- Keeps knocks on a quadcopter's video aerial off the small transmitter board behind it. Allow 5 N at the whip's tip, 100 mm away, in any direction.
- Datum: on the deck, midway between two round posts, x to the tail, z up.
- Posts 5 mm in diameter at y = ±12. The part goes on from above before the roof is fitted. The roof lies 35 mm above the deck and should hold the part down.
- The transmitter has a 1/4-36 bulkhead socket: 6.35 mm thread, 10 mm long, with a 7.9 mm hexagon, 2 mm thick, behind it, at z = 8, pointing to +x.
- A 1.8 mm nut goes on the socket, and the whip's own nut then needs 5 mm of thread.
- The socket must not turn when the whip is screwed on.
- Must not screen the aerial.
- 500 a year, with no money for a mould; used dry.

Sleeves, a pocket and a tall stay in one small part would need a mould or several pieces. Powder printing in PA12 makes it in one at 500 a year, and nylon doesn't screen the aerial.

Two sleeves, 15 mm high, slide over the posts with 0.5 mm of play and a small lead-in at the bottom. A web joins them. The socket's hexagon sits in a pocket 1.5 mm deep, so it can't turn. The wall in front is 3 mm; with the 1.8 mm nut, that leaves 5.2 mm of thread for the whip. The sleeves are printed with a 5.25 mm bore and the socket's hole at 6.6 mm. At a print's usual ±0.3 mm a sleeve's bore can come out at 4.95 mm and jam on its post, and the socket's hole at 6.3 mm. So after printing, the sleeves are drilled out to 5.5 mm, which also allows for an error in their spacing, and the socket's hole to 6.6 mm.

A sideways knock gives 5 x 100 = 500 N mm, half to each side. Beside the socket hole the wall has 12.6 mm³, so the stress is about 20 MPa, under half of what PA12 bears.

A tapering stay, 3 mm thick, is drawn to 35.45 mm, and each print's top is then sanded down against a stop to between 35.05 and 35.2 mm. That is 0.05 to 0.2 mm above the posts, so that the roof presses the bracket onto the deck and no screws are needed. A stay drawn to 35.05 mm could end 0.25 mm short of the roof at the usual ±0.3 mm; drawn to 35.45 mm, even the shortest print is 35.15 mm high. It is printed standing on its sleeves.

The part in CadQuery (millimetres):

```python
"""Aerial bracket. Slides over the rear standoffs and takes the whip's load off the transmitter. The origin lies on the deck between them"""

import math

import cadquery as cq

BODY_H = 35
POST_D = 5
PINCH = 0.05  # the bracket's stay stands proud of the standoffs, so that the top plate clamps it
SANDING = 0.4  # the stay is printed taller by this, and its top sanded down to between 35.05 and 35.2
STANDOFFS = [(-68, 14), (-35, 16), (36, 16), (65, 12)]  # x, y of each pair, x from the aircraft's middle; the bracket sits on the last pair
SMA_D = 6.35
SMA_AF = 7.9
SMA_UP = 8
BRACKET_H, BRACKET_WALL, BRACKET_POCKET, SLEEVE_D, STAY_W, PRINT_PLAY, LEAD_IN = 15, 3, 1.5, 8, 6, 0.25, 0.4


def both_sides(points):
    return [(x, side * y) for x, y in points for side in (1, -1)]


posts, front = both_sides([(0, STANDOFFS[-1][1])]), -BRACKET_WALL / 2 - BRACKET_POCKET
sleeves = cq.Workplane("XY").pushPoints(posts).circle(SLEEVE_D / 2).extrude(BRACKET_H)
wall = cq.Workplane("XY", origin=(front, 0, 0)).box(
    BRACKET_WALL + BRACKET_POCKET, 2 * STANDOFFS[-1][1], BRACKET_H, centered=(False, True, False)
)

# a stay up to the top plate keeps it down
stay_top = BODY_H + PINCH + SANDING
stay_top_w = STAY_W - (stay_top - BRACKET_H) / math.tan(math.radians(80))
stay = (
    cq.Workplane("YZ")
    .polyline([(-STAY_W, BRACKET_H), (STAY_W, BRACKET_H), (stay_top_w, stay_top), (-stay_top_w, stay_top)])
    .close()
    .extrude(BRACKET_WALL / 2, both=True)
)

bracket = (
    wall.union(sleeves)
    .union(stay)
    .faces("<Z")
    .workplane(origin=(0, 0, 0))
    .pushPoints(posts)
    .cskHole(POST_D + PRINT_PLAY, POST_D + PRINT_PLAY + 2 * LEAD_IN, 90)  # drilled out to 5.5 after printing
)

# the socket's hexagon can't turn in this pocket
pocket = (
    cq.Workplane("YZ", origin=(front, 0, SMA_UP))
    .polygon(6, (SMA_AF + 2 * PRINT_PLAY) / math.cos(math.radians(30)))
    .extrude(BRACKET_POCKET)
)
# drilled out to 6.6 after printing
socket = cq.Workplane("YZ", origin=(front, 0, SMA_UP)).circle((SMA_D + PRINT_PLAY) / 2).extrude(SLEEVE_D)

result = bracket.cut(pocket).cut(socket)
```
